Two of these upright parts, one each side, hold and guard the camera of a racing drone. One shape must serve both sides. Datum: y = 0 at the middle of the deck, rearward positive; z = 0 at the deck's top; mm.

- Deck: 1.5 mm thick, with a 6.4 mm wide tongue centred on y = 0 that passes through the part and carries it.
- Cross bars, 3.5 mm across with M2 threads, at (-9.5, 1.75), (9.5, 1.75) and (-7, 24.2).
- Camera: M2 side screw at (-1.1, 11.7).
- Aerial holder: tenon 1.5 mm in y by 3.6 mm in z, centred at (14.5, 9.7).
- Electronics reach up to z = -6.5. Propeller blades turn up to z = -1.5 and cross the outer face's plane beyond y = ±15; stay 2 mm clear.
- Crash: 60 N on the upper bar from above, front or side, shared by both parts.
- Quantity: 6,000 a year.

A flat plate without countersinks fits either side, so one routed part in 1.5 mm carbon-epoxy covers both. The worst blow is sideways, with 30 N per plate at the upper bar. If only the two front ribs carried it, about 8 mm wide together, bending near the window's foot would be 30 × 18 / 3.0 = 180 MPa against 600 MPa.

The deck slot is 6.5 x 1.6 mm, giving 0.1 mm of play both ways. Its floor is level with the deck's underside, so the deck lies between that floor and the low bars. The plate continues to z = -4.2, which closes the slot with 2.7 mm of material and stays above the electronics. Slot and mortise corners have 0.8 mm drilled reliefs, so square tongues seat fully.

Below the deck the outline draws in, away from the blades. Two curved windows save mass and leave a rib between them for the camera's 2.2 mm hole.

The part in CadQuery (millimetres):

```python
"""Side plate, drawn lying flat: x and y here are the brief's y and z, and the thickness runs up from z = 0."""

import cadquery as cq

PLATE_T = 1.5  # deck, side plates and aerial plate
SLOT_PLAY = 0.1  # a slot over its tongue, both ways; opened further for a sheet that gauges thick
RELIEF_D = 0.8  # drilled relief in the inside corners of slots and tongues
RELIEF_OFFSET = 0.25  # from each edge of the corner to its centre
SCREW_HOLE = 2.2  # ISO 273 fine
STANDOFF_D = 3.5
TONGUE_W = 6.4
KEEL_H = -4.2  # the plate reaches under the deck and closes its slot
SIDE_OUTLINE = [(-6, KEEL_H, 6), (8, KEEL_H, 6), (20, 10, 5), (14, 18.5, 10), (2, 23.7, 35), (-12, 29.3, 6.5), (-15.5, 12, 25), (-12, 0, 4)]
FRONT_WINDOW = [(-10.5, 6, 2), (-5.5, 6.5, 2), (-6.5, 13.5, 10), (-2, 20.5, 1.2), (-10, 20.5, 4), (-12, 12.5, 15)]
REAR_WINDOW = [(-3.5, 2, 1.5), (4, 3, 6), (13, 14, 2), (2.5, 19, 3), (1.7, 10, 12)]
DECK_SLOT_H = (SLOT_PLAY - PLATE_T) / 2
LOW_BAR_Y = 9.5
LOW_BARS = [(y, STANDOFF_D / 2) for y in (-LOW_BAR_Y, LOW_BAR_Y)]
TOP_BAR = (-7, 24.2)
CROSS_BARS = [*LOW_BARS, TOP_BAR]
CAMERA_PIVOT = (-1.1, 11.7)
AERIAL_Y, AERIAL_H = 14.5, 9.7  # its middle, in the side plate
TENON_W = 3.6


def rounded_polygon(corners):
    """A plate through (x, y, radius), each corner rounded with its own radius."""
    points = [cq.Vector(x, y, 0) for x, y, _ in corners]
    face = cq.Face.makeFromWires(cq.Wire.makePolygon(points, close=True))
    for x, y, radius in corners:
        corner = cq.Workplane(obj=face).vertices(cq.selectors.NearestToPointSelector((x, y, 0)))
        face = face.fillet2D(radius, corner.vals())
    return cq.Workplane("XY").add(face.outerWire()).toPending().extrude(PLATE_T)


def slot_cutter(tongue_w):
    """A slot along x for a tongue of the thin sheet, with play and relieved corners."""
    length, width = tongue_w + SLOT_PLAY, PLATE_T + SLOT_PLAY
    return (
        cq.Workplane("XY")
        .rect(length, width)
        .extrude(PLATE_T)
        .rarray(length - 2 * RELIEF_OFFSET, width - 2 * RELIEF_OFFSET, 2, 2)
        .circle(RELIEF_D / 2)
        .extrude(PLATE_T)
    )


deck_slot = slot_cutter(TONGUE_W).translate((0, DECK_SLOT_H, 0))
mortise = slot_cutter(TENON_W).rotate((0, 0, 0), (0, 0, 1), 90).translate((AERIAL_Y, AERIAL_H, 0))

result = (
    rounded_polygon(SIDE_OUTLINE)
    .cut(rounded_polygon(FRONT_WINDOW))
    .cut(rounded_polygon(REAR_WINDOW))
    .cut(deck_slot)
    .cut(mortise)
    .pushPoints([*CROSS_BARS, CAMERA_PIVOT])
    .circle(SCREW_HOLE / 2)
    .cutThruAll()
)
```
